The encoder at the back of a hosed-down servo motor needs a closed cover that also carries the signal receptacle. Take the cover's mouth as zero, rearward positive, on the shaft's axis. A housing rim 53.5 mm across enters by 6.5 mm, with a 1.5 mm O-ring that needs a 54 mm bore. M2.5 threads, 5 mm deep, lie at (26.5, -16), repeated every quarter turn. Boards 47.7 mm across and wires reach back to 20.5 mm. The receptacle's gasket lies on a plane 31.5 mm above the axis, centred 10.3 mm to the left at 12 mm depth; its tail is 5.5 x 3.9 mm, and two 2.2 mm tapping screws, 13 mm apart along the axis, bite 4.4 mm deep. The body is 60 mm square, and 35 mm of length is free. Inside it may reach 100 °C. Yearly need: 100,000.

A glass-filled PBT moulding suits the heat and the volume, and takes the seal, screw seats and receptacle's face in one piece. The V0 grade is chosen because live electronics sit inside.

It is 24 mm long with a 2.2 mm end wall, so the room ends at 21.8 mm, clear of the wires. The bore is round for the O-ring, with a chamfer at the mouth to lead it in. The outside is square, which would leave thick corners; three core pins of 3 mm and one of 3.4 mm, 19 mm deep, thin them.

Corner notches 6 mm deep bring the screw heads to 18 mm, so 22 mm screws reach 4 mm into the threads. The receptacle's face looks sideways, across the mould's opening, so a slide forms it with its 6 x 4.4 mm window and two blind 1.8 mm pilots, 5 mm deep. Blind pilots can't leak. The main walls have 0.75° of draft.

The model, in CadQuery:

```python
"""Encoder cover. z = 0 is its mouth; z points to the rear, y up, and x to the right as seen from behind.

COVER_AT, NOTCH_AT, SEAT_AT and LENGTH are counted from the motor's mounting face, which lies 74.5 in front of the mouth.
"""

import math
import cadquery as cq

SIDE = 60
FLAT = 39  # width of a side between the corner channels
BARREL_D = 60.5  # floor of the corner channels
EDGE_R, ROOT_R = 1.5, 1.2
COVER_AT = 74.5
NOTCH_AT = 92.5
LENGTH = 98.5
COVER_L = LENGTH - COVER_AT
COVER_SCREW = (26.5, -16)
MOULD_DRAFT = 0.75
LEAD = 0.4  # lead-in chamfer
CLEAR_M25 = 2.8
COVER_BORE = 54
COVER_WALL, COVER_RIM, COVER_FLAT = 2.2, 3, 35  # behind its rim three of the cover's sides end 2 sooner at one end, at COVER_FLAT / 2 from the middle
NOTCH_CORNER, NOTCH_R = (22.8, -12.3), 2.5
SEAT_X, SEAT_Y, SEAT_AT = -10.3, 31.5, 86.5  # middle of the encoder receptacle's seat
SEAT_W = FLAT + 2 * SEAT_X
TAIL_WINDOW, SEAT_SCREW_PITCH, SEAT_PILOT = (6, 4.4), 13, (1.8, 5)
COVER_CORES = ((26.2, 14.2), 3, 19)  # place, diameter and depth of the pins that thin the corners
SEAT_CORE = ((-16.2, 27), 3.4)


def quarters(point):
    x, y = point
    return [(x, y), (-y, x), (-x, -y), (y, -x)]


def lean(depth, angle):
    return depth * math.tan(math.radians(angle))


def outline(narrow=(), seat=False):
    """The body's section: a square with a channel in each corner. narrow: the sides, counted in quarter turns from +x, that are cut back at one end."""
    half, barrel = SIDE / 2, BARREL_D / 2
    low = -FLAT / 2
    start = (math.sqrt(barrel**2 - low**2), low)
    middle = (barrel * math.sqrt(0.5), barrel * math.sqrt(0.5))
    path = cq.Workplane("XY").moveTo(*start)
    for k in range(4):
        high = (COVER_FLAT if k in narrow else FLAT) / 2
        side = [(half, low), (half, high), (math.sqrt(barrel**2 - high**2), high)]
        if seat and k == 1:
            step, top = FLAT / 2 - SEAT_W, SEAT_Y + 2 * EDGE_R
            side[1:2] = [(half, step), (top, step), (top, high)]
        for point in side:
            path = path.lineTo(*quarters(point)[k])
        path = path.threePointArc(quarters(middle)[k], quarters(start)[(k + 1) % 4])
    face = cq.Face.makeFromWires(path.wire().val())
    edges = [v for v in face.Vertices() if math.hypot(v.X, v.Y) > barrel + 1 and v.Y < SEAT_Y]
    face = face.fillet2D(EDGE_R, edges)
    roots = [v for v in face.Vertices() if abs(math.hypot(v.X, v.Y) - barrel) < 0.01]
    face = face.fillet2D(ROOT_R, roots)
    return cq.Workplane("XY").newObject([face.outerWire()]).toPending()


def corner_notches(z, corner, radius):
    """Four rounded corners, each open toward its corner of the body."""
    x, y = corner
    middle = (x + FLAT / 4, y + math.copysign(FLAT / 4, y))
    core = FLAT / 2 - 2 * radius
    return (
        cq.Workplane("XY", origin=(0, 0, z))
        .pushPoints(quarters(middle))
        .rect(core, core)
        .offset2D(radius)
    )


SEAT_PLANE = cq.Plane(origin=(SEAT_X, SEAT_Y, SEAT_AT - COVER_AT), xDir=(1, 0, 0), normal=(0, 1, 0))
SEAT_SCREWS = [(0, -SEAT_SCREW_PITCH / 2), (0, SEAT_SCREW_PITCH / 2)]


def seat_openings():
    """The window for the receptacle's tail, and the holes for its two screws."""
    window = (
        cq.Workplane(SEAT_PLANE)
        .rect(TAIL_WINDOW[0] - 2, TAIL_WINDOW[1] - 2)
        .offset2D(1)
        .extrude(-8, taper=1)
    )
    pilots = (
        cq.Workplane(SEAT_PLANE)
        .pushPoints(SEAT_SCREWS)
        .circle(SEAT_PILOT[0] / 2)
        .extrude(-SEAT_PILOT[1], taper=0.5)
    )
    return window.union(pilots)


notch, floor = NOTCH_AT - COVER_AT, COVER_L - COVER_WALL

wall = (NOTCH_CORNER[0] - COVER_WALL, NOTCH_CORNER[1] + COVER_WALL)
room = (
    cq.Workplane("XY")
    .circle(COVER_BORE / 2)
    .extrude(floor, taper=MOULD_DRAFT)
    .cut(corner_notches(floor, wall, NOTCH_R + COVER_WALL).extrude(notch - COVER_L, taper=1))
)

lead_in = (
    cq.Workplane("XZ")
    .polyline([(0, 0), (COVER_BORE / 2 + LEAD, 0), (COVER_BORE / 2 - LEAD, 2 * LEAD), (0, 2 * LEAD)])
    .close()
    .revolve(360, (0, 0, 0), (0, 1, 0))
)

screw_holes = (
    cq.Workplane("XY")
    .pushPoints(quarters(COVER_SCREW))
    .circle(CLEAR_M25 / 2 + lean(notch, 0.5))
    .extrude(notch, taper=0.5)
)

corner_cores = (
    cq.Workplane("XY")
    .pushPoints([p for k, p in enumerate(quarters(COVER_CORES[0])) if k != 1])
    .circle(COVER_CORES[1] / 2)
    .extrude(COVER_CORES[2], taper=MOULD_DRAFT)
)
seat_core = (
    cq.Workplane("XY")
    .pushPoints([SEAT_CORE[0]])
    .circle(SEAT_CORE[1] / 2)
    .extrude(COVER_CORES[2], taper=MOULD_DRAFT)
)

above_seat = cq.Workplane("XY", origin=(0, SEAT_Y, 0)).box(
    2 * SIDE, SIDE, 4 * COVER_L, centered=(True, False, True)
)

cover = (
    outline(narrow=(0, 2, 3), seat=True)
    .extrude(COVER_L, taper=MOULD_DRAFT)
    .faces(">Z")
    .edges()
    .fillet(0.9)
    .union(outline().extrude(COVER_RIM, taper=MOULD_DRAFT))
    .cut(above_seat)
    .cut(corner_notches(COVER_L, NOTCH_CORNER, NOTCH_R).extrude(notch - COVER_L, taper=1))
    .cut(room)
    .cut(lead_in)
    .cut(screw_holes)
    .cut(corner_cores)
    .cut(seat_core)
    .cut(seat_openings())
)

result = cover
```
